At the far end of a robot's upper arm the elbow drive has to be held beside the tube, against 437 Nm lasting and 841 Nm peak. Take the elbow axis on the drive's seating face as datum: the drive has a 144 mm pilot, twelve M6 screws on 158 and a 6 mm dowel on the same circle, midway between two screws and 60° from the tube's onward direction, turned toward the tube's line, and the forearm's hub turns 22 mm beyond that face. The 60 mm tube, with an 11 mm lead inside, ends 65 mm short of the axis and runs 125 to one side of it, its own axis 21 mm out on the drive's side; a cover needs four M4 threads 59 mm out, at 65 and 87 back from the elbow axis and 28 either side of the tube's, and one more, 65 back and 37 out, in the flank away from the elbow. 30 a year.

The drive's ring needs a broad flat seat and the tube a deep socket, offset from each other. One block of 6061 gives both, milled from the seat's side, then bored along the tube in a second set-up and tapped in its flank in a third.

The seat is a plate 18 thick, which leaves 4 mm to the turning hub. It runs 88 mm in radius round the elbow, 3 more than the drive's 170 ring, and tapers straight into the socket so that the offset is bridged by full plate.

The socket takes 80 mm of tube, bonded and cross-pinned at half depth. At 841 Nm its two ends push with about 16 kN, some 7 MPa on 60 x 40 mm. The lead leaves through a 24 mm hole in the end wall, and the cover's threads are in the socket's outer faces.

CAD program (FreeCAD, mm):

```python
"""Arm head. x runs along the tube toward its elbow end, z toward the drive; the elbow's axis stands at x = 635, y = -125, and the drive's seating face is z = 22."""

import math
import FreeCAD as App
import Part
from FreeCAD import Vector

BIG = dict(ring=170, ring_pcd=158, ring_m=6, ring_count=12, seat=144, front=22)
CLOCK = {"elbow": 60}  # where each joint's plug and dowel point, on its seat
ELBOW_AT = (635, -125)
ARM_TUBE = 60
ARM_TUBE_Z = 43
ARM_TUBE_TO = 570
SOCKET = 76
SOCKET_DEPTH = 80
SOCKET_TOP = ARM_TUBE_Z + SOCKET / 2
ELBOW_COVER_SCREWS = [(x, y) for x in (548, 570) for y in (-28, 28)]
ELBOW_FRONT_SCREW = (570, 59)  # x, z
PITCH = {4: 0.7}
X, Y, Z = Vector(1, 0, 0), Vector(0, 1, 0), Vector(0, 0, 1)


def polar(r, angle, at=(0, 0)):
    return (at[0] + r * math.cos(math.radians(angle)), at[1] + r * math.sin(math.radians(angle)))


def circle_of(pcd, count, start=0, at=(0, 0)):
    return [polar(pcd / 2, start + k * 360 / count, at) for k in range(count)]


def wrap(*circles):
    """The outline that a band takes round circles (x, y, r), listed anticlockwise."""
    pairs = list(zip(circles, circles[1:] + circles[:1]))
    out = [math.degrees(math.atan2(b[1] - a[1], b[0] - a[0]) - math.acos((a[2] - b[2]) / math.hypot(b[0] - a[0], b[1] - a[1]))) for a, b in pairs]
    edges = []
    for (a, b), before, after in zip(pairs, out[-1:] + out, out):
        sweep = (after - before) % 360
        start, middle, end = [Vector(*polar(a[2], before + sweep * k / 2, a), 0) for k in range(3)]
        edges.append(Part.Arc(start, middle, end).toShape())
        edges.append(Part.makeLine(end, Vector(*polar(b[2], after, b), 0)))
    return Part.Face(Part.Wire(edges))


def slab(outline, z0, z1):
    """Extrudes an outline from z0 to z1."""
    return outline.translated(Vector(0, 0, z0)).extrude(Vector(0, 0, z1 - z0))


def turned(corners, at, axis=Z):
    """Revolves a section given as corners (diameter, height along the axis)."""
    points = [Vector(d / 2, 0, h) for d, h in corners]
    solid = Part.Face(Part.makePolygon(points + points[:1])).revolve(Vector(0, 0, 0), Z, 360)
    return solid.transformed(App.Placement(at, App.Rotation(Z, axis)).toMatrix())


def seat(d, depth, at, axis):
    """A bore that fits, with a lead-in at the mouth."""
    return turned([(0, 0), (d + 1, 0), (d, 0.5), (d, depth), (0, depth)], at, axis)


def tapped(m, depth, at, axis):
    """A blind thread; the tap drill goes three pitches further."""
    core = round(m - PITCH[m], 1)
    floor = depth + 3 * PITCH[m]
    return turned([(0, 0), (m, 0), (m, depth), (core, depth), (core, floor), (0, floor + 0.182 * core)], at, axis)


HEAD_Z = BIG["front"] - 18
SOCKET_HALF = SOCKET / 2
mouth = ARM_TUBE_TO - SOCKET_DEPTH
back = ARM_TUBE_TO + 10
thickness = BIG["front"] - HEAD_Z

head = slab(wrap((*ELBOW_AT, BIG["ring"] / 2 + 3),
                 (back - 6, SOCKET_HALF - 6, 6),
                 (mouth + 6, SOCKET_HALF - 6, 6),
                 (mouth + 6, 6 - SOCKET_HALF, 6)), HEAD_Z, BIG["front"])

# The block that takes an end of the upper arm's tube, bonded and cross-pinned.
block = slab(wrap((back - 6, 6 - SOCKET_HALF, 6),
                  (back - 6, SOCKET_HALF - 6, 6),
                  (mouth + 6, SOCKET_HALF - 6, 6),
                  (mouth + 6, 6 - SOCKET_HALF, 6)), HEAD_Z, SOCKET_TOP)
body = head.fuse(block).removeSplitter()

cuts = [
    seat(ARM_TUBE + 0.2, SOCKET_DEPTH, Vector(mouth, 0, ARM_TUBE_Z), X),
    Part.makeCylinder(12, back - ARM_TUBE_TO, Vector(ARM_TUBE_TO, 0, ARM_TUBE_Z), X),
    Part.makeCylinder(7.98 / 2, SOCKET_TOP - HEAD_Z, Vector(ARM_TUBE_TO - SOCKET_DEPTH / 2, 0, HEAD_Z)),
]

# Where a joint's fixed ring sits: its pilot bore, its threads and the hole for its dowel.
cuts.append(seat(BIG["seat"], thickness, Vector(*ELBOW_AT, BIG["front"]), -Z))
for p in circle_of(BIG["ring_pcd"], BIG["ring_count"], CLOCK["elbow"] + 180 / BIG["ring_count"], ELBOW_AT):
    cuts.append(Part.makeCylinder(BIG["ring_m"] / 2, thickness, Vector(*p, HEAD_Z)))
dowel_at = polar(BIG["ring_pcd"] / 2, CLOCK["elbow"], ELBOW_AT)
cuts.append(Part.makeCylinder((BIG["ring_m"] + 0.1) / 2, thickness, Vector(*dowel_at, HEAD_Z)))

for p in ELBOW_COVER_SCREWS:
    cuts.append(tapped(4, 8, Vector(*p, SOCKET_TOP), -Z))
cuts.append(tapped(4, 8, Vector(ELBOW_FRONT_SCREW[0], SOCKET_HALF, ELBOW_FRONT_SCREW[1]), -Y))

for tool in cuts:
    body = body.cut(tool)

result = body
Part.show(result)
```
